Design the cover of a robot vacuum's right wheel gearbox, 200,000 a year. Take the output axle as origin (forward, up) and heights outward from the case's rim. The rim follows circles of radius 21.5 at (0, 0), 17.3 at (23.2, 0.8), 15.5 at (31.4, 16.9) and 14.8 at (47, 21), with screw pilots for 2.2 mm screws at (-19, -11), (13.5, 27.8) and (50.5, 5.8). Gear pins of 3 mm at the second centre and 2 mm at the third end 1 mm above the rim and need holding. The axle's 4 mm end starts 6 mm below the rim, turns at 78 rpm and passes out to a pulley that begins at 2 mm; a hard landing puts 60 N on it here. A lever swings 28° about the axle. Its 4.6 mm wide curved slot, at radius 27 and height 5.5 to 8.4, needs a fixed stop at -31°. The lever's return spring pulls up to 3 N at (36, 29.5), height 3.7. A wall stands at 9.5. Expect dust and damp.

Three jobs meet in this cover: it closes the train, carries the axle's outer end and anchors the lever. Glass-filled PA6, injection moulded, keeps the shaft centres stiff.

The plate is 1.8 mm thick, which leaves 0.2 mm to the pulley. A boss of 8 mm reaches inward, so the axle's bore is 7.6 mm long: 60 N / (4 × 7.6) = 2 MPa, low enough for a plain bearing at 78 rpm. The bore is 4.12 mm. The gear pins sit in blind holes 1.05 mm deep, so they are supported at both ends and can't work out.

Outside, a 4.4 mm peg rises to 7.1 mm and stands 1.6 mm deep in the lever's slot, stopping it at both ends. A 2.5 mm post, ending 0.3 mm short of the wall, holds the spring. Everything draws along one axis, so a plain two-plate mould does.

The part in CadQuery (millimetres):

```python
"""Right wheel lid. x is forward and y up from the output axle; z runs outward, and the case's rim is at z = 15."""

import math
import cadquery as cq

DRAFT = 1
SMALL_CLEAR = 2.4
SMALL_BOSS = 5
LEAD_IN = 0.4
WELL_X = (101, 151)
PINION = (12, 0.6, 0.3)
FIRST, SECOND = ((42, 0.6, -0.3), (12, 0.6, 0.3)), ((48, 0.6, -0.3), (12, 0.8, 0.3))
WHEEL_GEAR = (46, 0.8, -0.3)
CASE_H = 15
CASE_TOP = 16.8
PIN_TOP = 16
GEARBOX_X = 126.5
LEVER_Z = (20.5, 23.4)
LEVER_POSTS = ((26, 12), (36, 29.5))
AXLE = dict(journal=9)


def polar(r, angle, about=(0, 0)):
    return (about[0] + r * math.cos(math.radians(angle)), about[1] + r * math.sin(math.radians(angle)))


def bearing_to(a, b):
    return math.degrees(math.atan2(b[1] - a[1], b[0] - a[0]))


def wrap(plane, *circles):
    """The outline of a band stretched round circles (x, y, r)."""
    reach = lambda c, a: c[0] * math.cos(a) + c[1] * math.sin(a) + c[2]
    seen = [max(circles, key=lambda c: reach(c, k * math.pi / 720)) for k in range(1440)]
    rim = [c for c, before in zip(seen, seen[-1:] + seen) if c != before]
    pairs = list(zip(rim, rim[1:] + rim[:1]))
    ways = [bearing_to(a, b) - math.degrees(math.acos((a[2] - b[2]) / math.dist(a[:2], b[:2]))) for a, b in pairs]
    band = plane.moveTo(*polar(rim[0][2], ways[-1], rim[0]))
    for (a, b), before, way in zip(pairs, ways[-1:] + ways, ways):
        band = band.threePointArc(polar(a[2], before + (way - before) % 360 / 2, a), polar(a[2], way, a))
        band = band.lineTo(*polar(b[2], way, b))
    return band.close()


def disc(d, z0, z1, *places):
    return cq.Workplane("XY", origin=(0, 0, z0)).pushPoints(places or [(0, 0)]).circle(d / 2).extrude(z1 - z0)


def drafted_disc(d, z0, z1, at=(0, 0)):
    """A round of d at z0, drafted to narrow toward z1."""
    height = abs(z1 - z0)
    end = d / 2 - height * math.tan(math.radians(DRAFT))
    return cq.Workplane(obj=cq.Solid.makeCone(d / 2, end, height, cq.Vector(*at, z0), cq.Vector(0, 0, z1 - z0)))


def span(a, b):
    return a[1] * (a[0] + b[0]) / 2


def tip_radius(gear):
    return gear[1] * (gear[0] / 2 + 1 + gear[2])


# A spur train from its output at the origin to its motor: (wheel, the pinion that drives it, the angle at which that lies)
STAGES = [(WHEEL_GEAR, SECOND[1], 2), (SECOND[0], FIRST[1], 63), (FIRST[0], PINION, 15)]
SCREWS = [polar(22, 210), (13.5, 27.8), (50.5, 5.8)]
CENTRES = [(0, 0)]
for wheel, pinion, angle in STAGES:
    CENTRES.append(polar(span(wheel, pinion), angle, CENTRES[-1]))
PINS = list(zip(CENTRES[1:-1], (3, 2)))

LEVER_PEG = polar(27, -31)
PLATE_Z = WELL_X[1] - GEARBOX_X


def gear_lid(less=0.15):
    more = 1.8 - less
    room = [(*at, tip_radius(stage[0]) + 0.7 + more) for at, stage in zip(CENTRES, STAGES)]
    room.append((*CENTRES[-1], 13 + more))
    lid = (
        wrap(cq.Workplane("XY", origin=(0, 0, CASE_H)), *room)
        .extrude(CASE_TOP - CASE_H)
        .union(disc(SMALL_BOSS + 0.4 - 2 * less, CASE_H, CASE_TOP, *SCREWS))
        .cut(disc(SMALL_CLEAR, CASE_H, CASE_TOP, *SCREWS))
    )
    for at, d in PINS:
        lid = lid.cut(disc(d + 0.04, CASE_H, PIN_TOP + 0.05, at))
        lid = lid.edges(cq.selectors.NearestToPointSelector((*at, CASE_H))).chamfer(LEAD_IN)
    return lid


def make_wheel_lid():
    return (
        gear_lid()
        .union(drafted_disc(8, CASE_H + 1, AXLE["journal"] + 0.2))
        .cut(disc(4.12, 0, CASE_TOP))
        .faces("<Z")
        .edges(cq.selectors.RadiusNthSelector(0))
        .chamfer(LEAD_IN)
        .union(disc(4.4, CASE_TOP - 1, LEVER_Z[0] + 1.6, LEVER_PEG))
        .cut(drafted_disc(1.8, CASE_H, LEVER_Z[0], LEVER_PEG))
        .union(disc(2.5, CASE_TOP - 1, PLATE_Z - 0.3, LEVER_POSTS[1]))
    )


result = make_wheel_lid()
```
